A desktop arm's forearm has a servo at each end, and this part joins a servo's tail to the tube between them; 4,000 are needed a year. Measured from the servo's output axis, the case ends at 33.5 mm and has M2 holes 31 mm out and 9 mm to each side, in both of its faces, which are 26.7 mm apart; the tube's end lies at 37.8 mm and takes four 2.2 mm screws at 45° on a 14 mm circle, with heads 4.2 mm wide and 1.8 mm high. Three 1.2 mm wires must pass side by side behind the tail and into the tube, a plug of 7.9 x 4.5 mm must go through the opening, the cheeks of the next link swing past 37.3 mm apart, the sides of the camera housing, 33.96 mm apart, pass over the seat at the elbow end when the wrist is folded right back, and the servo stalls at 1.7 N m.

Only 4.3 mm lie between the servo's tail and the tube, so the part has to be thin there: a shallow channel, folded from 1.52 mm 5052 sheet and anodised blue.

Its web leaves 2.8 mm behind the tail. The three wires run through that gap between the screw heads, which stand 5.7 mm apart, and turn into the tube through a 9.2 mm hole.

A wall on each side, notched into two ears, grips the case, with 0.2 mm of play that the screws draw in. At stall each of the four M2 screws carries 1.7 / (4 x 0.009) = 47 N. The ears' holes are drilled in a jig after folding, so that both pairs line up with the case. The ears end 1.8 mm beyond the holes.

Over the ears the part is 29.9 mm wide. With 1.6 mm screw heads on each side it still clears the swinging cheeks by 2 mm. The camera housing clears the heads at the elbow end by only (33.96 - 29.94 - 3.2) / 2 = 0.41 mm, so it must be centred on the forearm when it is screwed on.

CAD program (build123d, mm):

```python
"""Servo seat."""

import math
from build123d import *

SHEET, BEND_R = 1.52, 1.6  # sheet thickness and inside bend radius
BEND_OUT = SHEET + BEND_R
CLEAR_M2 = 2.4
FOLD_PLAY = 0.2  # a channel is folded so much wider than what goes into it; its screws draw the walls in
HORN_CIRCLE = 14
SERVO_H = 26.7
SERVO_HOLE_X = 9
SERVO_HOLE_NOSE = 8.5
SERVO_HOLE_TAIL = 31
PLUG_WAY = 9.2  # a hole that the plug passes
SEAT_WEB, SEAT_EAR, SEAT_NOTCH, SEAT_NOTCH_W = 37.8, 28, 31, 12  # from the servo's axis
SEAT_W, SEAT_SIDE = 24, (SERVO_H + FOLD_PLAY) / 2 + SHEET


def polar(r, degrees):
    return (r * math.cos(math.radians(degrees)), r * math.sin(math.radians(degrees)))


def ring(circle, start=0):
    """Four places on a hole circle."""
    return [polar(circle / 2, start + 90 * k) for k in range(4)]


def mirrored(half):
    """A whole outline from its right half."""
    return [*half, *[(-x, y) for x, y in reversed(half)]]


def near(shape, *points):
    """The vertices of a sketch that lie nearest to the points."""
    return [shape.vertices().sort_by_distance((*p, 0))[0] for p in points]


def holes(places, d):
    """Circles in the sketch that is being drawn."""
    with Locations(*places):
        Circle(d / 2)


def folded(*corners):
    """Section of a folded sheet. The corners run along one face, and the metal lies to their left."""
    points = [Vector(c) for c in corners]
    ways = [(b - a).normalized() for a, b in zip(points, points[1:])]
    lefts = [Vector(-w.Y, w.X) for w in ways]
    mitres = [lefts[0], *[(a + b) / (1 + a.dot(b)) for a, b in zip(lefts, lefts[1:])], lefts[-1]]
    others = [p + m * SHEET for p, m in zip(points, mitres)]
    with BuildSketch() as section:
        Polygon(*points, *reversed(others), align=None)
        for k in range(1, len(points) - 1):
            outer, inner = (points[k], others[k]) if ways[k - 1].cross(ways[k]).Z > 0 else (others[k], points[k])
            fillet(near(section, (inner.X, inner.Y)), BEND_R)
            fillet(near(section, (outer.X, outer.Y)), BEND_OUT)
    return section.sketch


def spacer_pattern():
    """The wires' hole and four screw holes that face the tube."""
    holes([(0, 0)], PLUG_WAY)
    holes(ring(HORN_CIRCLE, 45), CLEAR_M2)


def servo_holes(*rows):
    return [(s * SERVO_HOLE_X, y) for y in rows or (SERVO_HOLE_NOSE, -SERVO_HOLE_TAIL) for s in (1, -1)]


with BuildPart() as seat:
    section = folded(*mirrored([(SEAT_SIDE, SEAT_EAR), (SEAT_SIDE, SEAT_WEB)]))
    extrude(Plane.XZ * section, amount=SEAT_W / 2, both=True)
    with BuildSketch(Plane.YZ) as side:
        corners = [(SEAT_W / 2, SEAT_EAR), (SEAT_NOTCH_W / 2 + 1, SEAT_EAR), (SEAT_NOTCH_W / 2 - 1.5, SEAT_NOTCH)]
        Polygon(*mirrored([(SEAT_W / 2, SEAT_WEB + 1), *corners]), align=None)
        fillet(near(side, *mirrored(corners)), 2)
    extrude(amount=SEAT_SIDE + 1, both=True, mode=Mode.INTERSECT)
    with BuildSketch(Plane.YZ):
        holes(servo_holes(SERVO_HOLE_TAIL), CLEAR_M2)
    extrude(amount=SEAT_SIDE, both=True, mode=Mode.SUBTRACT)
    with BuildSketch(Plane.XY.offset(SEAT_WEB)):
        spacer_pattern()
    extrude(amount=-SHEET, mode=Mode.SUBTRACT)

result = seat.part
```
